Each of 1,500 robot wrists a year has a tilting housing that is slid between the arms of a fork, and afterwards needs a stub axle put in from outside to carry it and to pass on 400 N m at peak from a gear. Counting outward from the aluminium housing's cheek: a 16 mm bore goes 6.5 mm inward, with six M8 threads on a 37 mm circle and two opposite 10 mm dowels on a 35 mm circle, all eight 45° apart, inside an O-ring groove of 49 to 53 mm; an oil seal for a 55 mm shaft lies at 3 to 8 mm; a bearing ring, 50 mm in bore, lies at 8.5 to 21.5 mm; and the gear, with a 14 mm bore 8 mm long, clamps that ring.

Seal track, bearing seat and both spigots share one axis, so the journal is turned from 42CrMo4 and ground. The track is induction-hardened where the lip runs.

A 15.96 mm spigot centres it in the cheek, and one of 13.96 mm centres the gear. The 55 mm track covers the O-ring groove, and its step to the 50.01 mm seat is the bearing's shoulder. The seat ends 0.08 mm short of the ring's face, so the gear meets the ring before the journal.

Six M8 screws run through 9 mm holes into the housing. In oil they hold about 6 × 30 kN × 0.1 × 18.5 mm = 333 N m, less than the peak. The dowels therefore fit tight in 9.98 mm holes; alone they would carry it at 11.4 kN each, or 146 MPa in shear. The screw holes leave a 2 mm wall under the bearing seat.

The model, in build123d:

```python
"""Drive journal. Heights count outward from the wrist's centre; the housing's cheek lies at z = 54."""

import math
from build123d import *

LEAD_IN = 0.5
SLIP = 0.04
BALL_SEAT = 0.01
CLAMP_GAP = 0.08
PIN_GRIP = 0.02
METRIC = {3: (0.5, 2.5, 3.4, 5.5, 2.5), 4: (0.7, 3.3, 4.5, 7, 3), 5: (0.8, 4.2, 5.5, 8.5, 4), 6: (1, 5, 6.6, 10, 5), 8: (1.25, 6.8, 9, 13, 6)}


def circle(radius, angles, centre=(0, 0)):
    return [(centre[0] + radius * math.cos(math.radians(a)), centre[1] + radius * math.sin(math.radians(a))) for a in angles]


TILT_BEARING = OUTPUT_BEARING = (50, 80, 13)
DRIVE_SEAL = (55, 65, 5)
SHOULDER_Y = 62.5
JOURNAL_SEAT = TILT_BEARING[0] + BALL_SEAT
GEAR_FACE = SHOULDER_Y + TILT_BEARING[2]
DRIVE_FACE, CHEEK_SPIGOT, GEAR_SPIGOT = GEAR_FACE - CLAMP_GAP, (16, 6), 14
DRIVE_SCREWS, DRIVE_TAP = circle(18.5, (0, 45, 135, 180, 225, 315)), (8, 17.5)
DRIVE_PINS = circle(17.5, (90, 270))
DRIVE_PIN_SIZE = (10, 50)
GEAR_SEAT_Y = 83.5
CHEEK_Y = 54


def contour(*corners):
    """Radius and height round a turned section, from its corners: diameter, height and, where it has one, a chamfer."""
    points = [Vector(c[0] / 2, c[1]) for c in corners]
    out = []
    for k, (corner, here) in enumerate(zip(corners, points)):
        beside = (points[k - 1], points[(k + 1) % len(points)])
        out += [here + (p - here).normalized() * corner[2] for p in beside] if len(corner) > 2 else [here]
    return [(round(p.X, 4), round(p.Y, 4)) for p in out]


def section(points):
    return Face(Wire.make_polygon([(r, 0, z) for r, z in points]))


def turn(points, mode=Mode.ADD):
    revolve(section(points), axis=Axis.Z, mode=mode)


def sink(places, points):
    """Cuts a turned hollow at each place; the places lie on the work plane of the caller."""
    with Locations(*places):
        add(Solid.revolve(section(points), 360, Axis.Z), mode=Mode.SUBTRACT)


def bored(d, depth, above=1, lead_in=0):
    mouth = [(d + 2 * lead_in, above), (d + 2 * lead_in, 0), (d, -lead_in)] if lead_in else [(d, above)]
    return contour((0, above), *mouth, (d, -depth), (0, -depth))


def clearance(size, depth):
    return bored(METRIC[size][2], depth)


DRIVE_PIN_HOLE = DRIVE_PIN_SIZE[0] - PIN_GRIP  # tight in the gear, the journal and the tilt housing
DRIVE_FOOT, DRIVE_TOP = CHEEK_Y - CHEEK_SPIGOT[1], GEAR_SEAT_Y - 0.5


def drive_journal_contour():
    inner, outer, track = CHEEK_SPIGOT[0] - SLIP, GEAR_SPIGOT - SLIP, DRIVE_SEAL[0]
    return contour((0, DRIVE_FOOT), (inner, DRIVE_FOOT, LEAD_IN), (inner, CHEEK_Y), (track, CHEEK_Y, LEAD_IN), (track, SHOULDER_Y, 0.3), (JOURNAL_SEAT, SHOULDER_Y), (JOURNAL_SEAT, DRIVE_FACE, LEAD_IN),
                   (outer, DRIVE_FACE), (outer, DRIVE_TOP, LEAD_IN), (0, DRIVE_TOP))


with BuildPart() as journal:
    turn(drive_journal_contour())
    sink([(*p, DRIVE_FACE) for p in DRIVE_SCREWS], clearance(DRIVE_TAP[0], DRIVE_FACE - CHEEK_Y))
    sink([(*p, DRIVE_FACE) for p in DRIVE_PINS], bored(DRIVE_PIN_HOLE, DRIVE_FACE - CHEEK_Y))

result = journal.part
```
